A plastic adjusting knob is to be moulded round a hard core that joins it to its screw. Please design the core.

The screw is M10 with two flats, 7 mm apart, over its last 18 mm. The core slides on until the flats end, which is the datum, and an M10 nut 8.4 mm high clamps it from the free end. At the highest setting the core's inner face runs against the end of a fixed brass bush, 15 mm in diameter, and so stops the knob.

Users turn with up to 1.5 N m, sometimes hard into the stop. The plastic must neither slip round the core nor slide off it. The knob leaves a boss of 25 mm diameter for core and plastic together, and the plastic wants about 2 mm of wall. 20,000 a year.

Plastic alone would wear on the flats and at the stop, so the core is sintered steel, blackened. Pressing also gives the shaped hole without a cut.

The hole is a 10.2 mm circle with flats 7.2 mm apart: 0.2 mm of play on the screw. At 8 mm long, core and nut take 16.4 of the 18 mm of flats. The ends are 15 mm round, which matches the bush at the stop.

Between them stands a hexagon, 18 mm across flats and 5 mm long. Its sides carry the torque into the plastic. The plastic also closes over the 1.5 mm steps at both ends, so the knob can't slide off. The corners are rounded by 1 mm to spare the plastic a notch, and just over 2 mm of wall remains outside them.

The model, in CadQuery:

```python
"""Knob hub."""

import math

import cadquery as cq

SCREW_M = 10
SCREW_FLATS = 7
HUB_D, HUB_L, HUB_AF, HUB_LIP = 15, 8, 18, 1.5  # steel hub that the knob is moulded over
PLAY = 0.2


def hub_blank():
    flange = (
        cq.Workplane("XY", origin=(0, 0, HUB_LIP - HUB_L))
        .polygon(6, HUB_AF / math.cos(math.pi / 6))
        .extrude(HUB_L - 2 * HUB_LIP)
        .edges("|Z")
        .fillet(1)
    )
    return cq.Workplane("XY").circle(HUB_D / 2).extrude(-HUB_L).union(flange)


# keyed on the screw's flats
bore = (
    cq.Workplane("XY")
    .circle((SCREW_M + PLAY) / 2)
    .extrude(-HUB_L)
    .intersect(cq.Workplane("XY").rect(2 * SCREW_M, SCREW_FLATS + PLAY).extrude(-HUB_L))
)

result = hub_blank().cut(bore)
```
